Please design the part that carries three wheel axles along one side of a small tracked rover. We need two this year.

Datum: the line of bolt holes in the chassis plate, at the plate's flat underside. The plate's edge is 5 mm outboard of it. The holes are 3.2 mm at 5 mm pitch, and the part's middle lies halfway between two of them. M3 bolts come through at 32.5 mm ahead of the middle and 27.5 mm behind it, and a deck stud at 12.5 mm behind. Their nuts, 5.5 mm across flats, sit underneath.

The 3 mm steel axles cross 6.7 mm below the plate, at 27.5 mm ahead of the middle and at 2.5 and 32.5 mm behind. The wheel hubs run against your outer face, flush with the plate's edge. An axle presses upward with up to 15 N when the track jams.

Stay within 13 mm below the plate, 48 mm ahead of the middle and 58 mm behind.

The part has to hang three axles under a plate and take its bolts, so an angle section does it: a 2 mm flange under the plate and a 2 mm web flush with the plate's edge. For two pieces I print it in PA12, which needs no tool.

The web is 10.5 mm deep and leaves 2.2 mm of nylon under the 3.2 mm axle holes. Its outer face is sunk 0.6 mm round a row of pads, so it is 1.4 mm thick at the least. There 15 N on a 3 mm axle gives 15 / (3 x 1.4) = 3.6 MPa, which is little for nylon.

The web's inner face stands 3 mm from the bolt line. A nut reaches 2.75 mm at its flats and 3.2 mm at its corners, so it fits beside the web, but the web won't surely keep it from turning. The screw has 0.1 mm of play in its hole, which leaves the corners 0.1 mm of bite at most, and a nut at the small end of its tolerance, 3.0 mm at the corners, has none. Hold the nut from below with long-nose pliers while the screw is tightened.

Both rows of holes repeat at 5 mm over the full 80 mm. That covers all the bolts and axles, and lets the same piece serve either side.

The model, in build123d:

```python
"""Axle rail. Origin on the line of its bolt holes, under the plate; -y is outward."""

from build123d import *

DOWN = Align.CENTER, Align.CENTER, Align.MAX
M3_CLOSE = 3.2
PLATE_W = 60
GRID = 5
ROWS = 11
PLATE_Z = 21
BOLT_Y = GRID * (ROWS - 1) / 2  # the outermost row of holes
EDGE = PLATE_W / 2 - BOLT_Y
TRACK_WEB = 1.2
CLEAT_H = 1.6
AXLE_BORE = 3.2
ROAD_R = 11.5
ROAD_Z = ROAD_R + TRACK_WEB + CLEAT_H
RAIL_L = 80
RAIL_H = 10.5
RAIL_W = 9.5
RAIL_FLANGE = 2
RAIL_WEB = 2
RAIL_PAD_W, RAIL_PAD_H, RAIL_PAD_TOP = 6.4, 0.6, 1.4


def outline(points, plane=Plane.XY):
    with BuildSketch(plane) as sketch:
        with BuildLine():
            Polyline(*points, close=True)
        make_face()
    return sketch.sketch


inner, web = RAIL_W - EDGE, RAIL_WEB - EDGE
holes = round(RAIL_L / GRID)
with BuildPart() as rail:
    section = [(-EDGE, 0), (inner, 0), (inner, -RAIL_FLANGE), (web, -RAIL_FLANGE), (web, -RAIL_H), (-EDGE, -RAIL_H)]
    extrude(outline(section, Plane.YZ), RAIL_L / 2, both=True)
    with BuildSketch(Plane.XZ.offset(EDGE)):  # the face is sunk round a row of pads
        Rectangle(RAIL_L, RAIL_H, align=(Align.CENTER, Align.MAX))
        with Locations((0, -RAIL_PAD_TOP)), GridLocations(2 * GRID, 0, holes // 2, 1):
            Rectangle(RAIL_PAD_W, RAIL_H, align=(Align.CENTER, Align.MAX), mode=Mode.SUBTRACT)
    extrude(amount=-RAIL_PAD_H, mode=Mode.SUBTRACT)
    with BuildSketch(Plane.XZ.offset(EDGE)):  # axle holes
        with Locations((0, ROAD_Z - PLATE_Z)), GridLocations(GRID, 0, holes, 1):
            Circle(AXLE_BORE / 2)
    extrude(amount=-RAIL_WEB - 1, mode=Mode.SUBTRACT)
    with GridLocations(GRID, 0, holes, 1):  # bolt holes
        Cylinder(M3_CLOSE / 2, RAIL_FLANGE, align=DOWN, mode=Mode.SUBTRACT)

result = rail.part
```
